The middle finger of a prosthetic hand needs a body between knuckle and middle joint that encloses its linkage and steadies it. With the knuckle pin as origin, x to the fingertip and z to the palm (mm), two steel links, 1.2 thick and 3.2 wide, run from x -5, z 3.5 to x 41.5, z 7.5 with their outer faces 5.3 from the middle; each has an M1.6 thread at x 34, z 6.9 and carries up to 230 N in compression. Between them lie a 5.4 wide lever, a drive link of the same width that comes out on the palm side near the knuckle as the finger folds 90°, and a spring whose leg presses on the back wall with 6 N. Neighbouring fingers stand 19.8 apart, and the outer segment, 13 wide, folds at the far end.

Finger loads run through the links and the lever, so this can be a light shell: a tube in A356 with 1.1 mm walls. Its second task is to keep the thin links from bowing. The side walls form flat seats against their outer faces, with grooves 0.4 mm wider than the links, and two countersunk M1.6 screws a side, at x 34 and x 18, tie each link to the tube. One a side would not hold it firmly: both screws would lie on one line across the finger, and the grooves are at most 0.2 mm deep at the far end and run out near x 25, so an object gripped against the palm side could tip the tube round the screws. The links have a thread only at x 34, so their designer is asked for a second M1.6 thread in each, at x 18, z 5.5.

The tube is about 15.6 mm wide at the knuckle, where it has to cover the joint, and narrows to 13 mm to match the outer segment. A 6 mm wide window runs to x 16 through both palm side and back, for the drive link and lever. Beyond it a bridge of about 9 mm closes the palm side. From there the end is cut back at a slant, so that the outer segment can fold.

A tapering, curved tube with inner seats suits investment casting; only the screw holes are drilled. Nickel plating protects it from sweat.

The part in FreeCAD (millimetres):

```python
"""Long first segment."""

import math
import FreeCAD as App
import Part
from FreeCAD import Vector

PLAY, CAST_PLAY = 0.1, 0.2  # a side, between machined and between cast cheeks
COUNTERSINK = {1.6: 3.6, 2: 4.4}  # ISO 15065, in which an ISO 7046 head lies flush
MEDIUM, LONG, SHORT = 35.5, 41.5, 31  # knuckle to middle joint
ROCKER = (-5, 3.5)  # where the coupling links turn on the base
JOINT_Z = 7.5
EAR = 3.9
LINK_T = 1.2
LINK_Y = (EAR + CAST_PLAY, EAR + CAST_PLAY + LINK_T)
SEGMENT_WALL, SEGMENT_SCREWS, SEGMENT_SIDE = 1.1, (7.5, 23.5), 6.6  # the screws are measured back from the middle joint
WINDOW_END, BRIDGE_END = {MEDIUM: 16, LONG: 16, SHORT: 15}, {MEDIUM: 20.5, LONG: 25.5, SHORT: 17.5}
Y = Vector(0, 1, 0)
Z = Vector(0, 0, 1)
XY = App.Placement()
XZ = App.Placement(Vector(0, 0, 0), App.Rotation(Vector(1, 0, 0), 90))


def sin(angle):
    return math.sin(math.radians(angle))


def cos(angle):
    return math.cos(math.radians(angle))


def side_point(point, y=0):
    return Vector(point[0], y, point[1])


def outline(points, plane=XY):
    """A polygon; a third number rounds that corner."""
    corners = [Vector(p[0], p[1], 0) for p in points]
    edges, ends = [], []
    for k, p in enumerate(points):
        at = corners[k]
        if len(p) > 2:
            back = (corners[k - 1] - at).normalize()
            ahead = (corners[(k + 1) % len(corners)] - at).normalize()
            half = back.getAngle(ahead) / 2
            setback = p[2] / math.tan(half)
            middle = at + (back + ahead).normalize() * (p[2] / math.sin(half) - p[2])
            start, end = at + back * setback, at + ahead * setback
            ends.append((start, middle, end))
        else:
            ends.append((at, None, at))
    for k, (start, middle, end) in enumerate(ends):
        if middle is not None:
            edges.append(Part.Arc(start, middle, end).toShape())
        edges.append(Part.LineSegment(end, ends[(k + 1) % len(ends)][0]).toShape())
    return Part.Face(Part.Wire(edges)).transformed(plane.toMatrix())


def bar(a, b, radius):
    """Two equal circles (x, z), joined by their tangents."""
    a, b = side_point(a), side_point(b)
    way = (b - a).normalize() * radius
    left = Vector(-way.z, 0, way.x)
    return Part.Face(Part.Wire([
        Part.Arc(a + left, a - way, a - left).toShape(),
        Part.LineSegment(a - left, b - left).toShape(),
        Part.Arc(b - left, b + way, b + left).toShape(),
        Part.LineSegment(b + left, a + left).toShape(),
    ]))


def prism(face, way, start, end):
    """A face on a main plane, drawn out between two stations."""
    return face.translated(way * start).extrude(way * (end - start))


def block(xs, ys, zs):
    return Part.makeBox(xs[1] - xs[0], ys[1] - ys[0], zs[1] - zs[0], Vector(xs[0], ys[0], zs[0]))


def bore(at, along, d, depth, sink):
    """A hole with its drill point and countersink."""
    r, cone = d / 2, (sink - d) / 2
    mouth = Part.makeCylinder(sink / 2, 0.3, at - along * 0.3, along)
    return mouth.multiFuse([
        Part.makeCone(sink / 2, r, cone, at, along),
        Part.makeCylinder(r, depth - cone, at + along * cone, along),
        Part.makeCone(r, 0, 0.6 * r, at + along * depth, along),
    ]).removeSplitter()


def spline(points, start, end):
    """A cubic through points one unit of parameter apart, with the given derivatives at its ends."""
    last = len(points) - 1
    head, tail = points[0] + start * (1 / 3), points[-1] - end * (1 / 3)
    sums, shares = [head], [0]
    for k in range(1, last):
        before = 1 / 4 if k == 1 else 1 / 6
        after = 1 / 4 if k == last - 1 else 1 / 6
        pivot = 1 - before - after - before * shares[-1]
        sums.append((points[k] - sums[-1] * before) * (1 / pivot))
        shares.append(after / pivot)
    poles = [points[-1], tail]
    for k in range(last - 1, 0, -1):
        poles.append(sums[k] - poles[-1] * shares[k])
    poles += [head, points[0]]
    curve = Part.BSplineCurve()
    curve.buildFromPolesMultsKnots(poles[::-1], [4] + [1] * (last - 1) + [4], [float(k) for k in range(last + 1)], False, 3)
    return curve.toShape()


def section(row, count):
    """Two half ovals that meet at the widest line."""
    x, y0, y1, z0, z1, above, below, mid = row
    y, half, edges = (y0 + y1) / 2, (y1 - y0) / 2, []
    for high, power in ((z1 - mid, above), (z0 - mid, below)):
        turns = [k * 180 / 400 for k in range(401)]
        rise = [sin(t) ** (2 / power) if 0 < t < 180 else 0 for t in turns]
        fine = [Vector(x, y + half * math.copysign(abs(cos(t)) ** (2 / power), cos(t)), mid + high * r) for t, r in zip(turns, rise)]
        run = [0]
        for a, b in zip(fine, fine[1:]):
            run.append(run[-1] + (b - a).Length)
        points = [Vector(x, y1, mid)]
        for k in range(1, count):
            s = run[-1] * k / count
            i = sum(r <= s for r in run) - 1
            points.append(fine[i] + (fine[i + 1] - fine[i]) * ((s - run[i]) / (run[i + 1] - run[i])))
        points.append(Vector(x, y0, mid))
        way = Z * math.copysign(run[-1] / count, high)
        edges.append(spline(points, way, way * -1))
    return Part.Wire(edges)


def even(rows, count):
    """Rows at even steps, on curves that pass through the given ones and never overshoot them."""
    steps = [math.hypot(b[0] - a[0], max(abs(v - u) for u, v in zip(a[1:5], b[1:5]))) for a, b in zip(rows, rows[1:])]
    rates = [[(v - u) / h for u, v in zip(a, b)] for a, b, h in zip(rows, rows[1:], steps)]
    slopes = [rates[0], *([2 * p * q / (p + q) if p * q > 0 else 0 for p, q in zip(a, b)] for a, b in zip(rates, rates[1:])), rates[-1]]
    out = []
    for i in range(count):
        s, k = i * sum(steps) / (count - 1), 0
        while k < len(steps) - 1 and s > steps[k]:
            s, k = s - steps[k], k + 1
        t, h = s / steps[k], steps[k]
        out.append([(1 + 2 * t) * (1 - t) ** 2 * a + t * (1 - t) ** 2 * h * p + t * t * (3 - 2 * t) * b + t * t * (t - 1) * h * q
                    for a, b, p, q in zip(rows[k], rows[k + 1], slopes[k], slopes[k + 1])])
    return out


def sculpt(rows, stations=16, count=8):
    return Part.makeLoft([section(row, count) for row in even(rows, stations)], True, False, False, 8)


def inset(rows, wall):
    """The rows of the room inside a wall, which runs a little past both ends."""
    out = []
    for k, row in enumerate(rows):
        a, b = rows[max(k - 1, 0)], rows[min(k + 1, len(rows) - 1)]
        sides = [row[i] + wall * math.hypot(1, (b[i] - a[i]) / (b[0] - a[0])) * (1 if i % 2 else -1) for i in range(1, 5)]
        out.append((row[0] + wall / 2 * ((k == len(rows) - 1) - (k == 0)), *sides, *row[5:]))
    return out


LINK_W = 3.2


def on_link(length, x):
    return (x, ROCKER[1] + (JOINT_Z - ROCKER[1]) * (x - ROCKER[0]) / (length - ROCKER[0]))


def segment_screws(length):
    """Two along each link, so that the tube can't tip on it."""
    return [on_link(length, length - back) for back in SEGMENT_SCREWS]


def segment_rows(length):
    return [(0, -7.8, 7.8, -6, 12.7, 2.1, 3.6, 0.8), (6, -7.6, 7.6, -5, 12.7, 2.1, 3.4, 0.8), (15, -6.6, 6.6, -2, 12.9, 2.5, 3, 4.8),
            (length - 11, -6.5, 6.5, 3 - 40 / (length - 18), 13, 2.5, 2.8, 6.4), (length - 3, -6.5, 6.5, 2.8, 13.2, 2.5, 2.7, 7.2)]


def segment_holes(length):
    return [bore(side_point(p, side * SEGMENT_SIDE), Y * -side, 1.8, 2, COUNTERSINK[1.6]) for p in segment_screws(length) for side in (-1, 1)]


def segment_skin(length):
    """The first segment before it is hollowed: flared at the knuckle, and cut back at both ends to let the finger fold."""
    side = outline([(0.5, -9), (length - 4, -9), (length - 4, 8.6, 1.5), (BRIDGE_END[length] + 2, 11), (BRIDGE_END[length] - 2.8, 14.5), (11.5, 14.5), (0.5, 1.5, 3)], XZ)
    return sculpt(segment_rows(length)).common(prism(side, Y, -10, 10))


def segment_room(length):
    """Its hollow, with seats for the coupling links, the window for the drive link and the one on the back."""
    room = sculpt(inset(segment_rows(length), SEGMENT_WALL))
    for side in (-1, 1):
        room = room.cut(block((-1, length), sorted((side * LINK_Y[1], side * 10)), (2.3, 15)))
    seats = bar(on_link(length, 2), on_link(length, length - 3), LINK_W / 2 + 2 * PLAY)
    room = room.fuse(prism(seats, Y, -LINK_Y[1], LINK_Y[1])).removeSplitter()
    window = outline([(-0.5, -3), (WINDOW_END[length], -3, 1), (WINDOW_END[length], 3, 1), (-0.5, 3)])
    room = room.fuse(prism(window, Z, -8, 15)).removeSplitter()
    if length == SHORT:  # the lever's arch comes under the bridge as the finger shuts
        room = room.fuse(block((BRIDGE_END[SHORT], length - 3), (-3.1, 3.1), (JOINT_Z, 15))).removeSplitter()
    return room


length = LONG

segment = segment_skin(length).cut(segment_room(length))
for hole in segment_holes(length):
    segment = segment.cut(hole)

result = segment
Part.show(result)
```
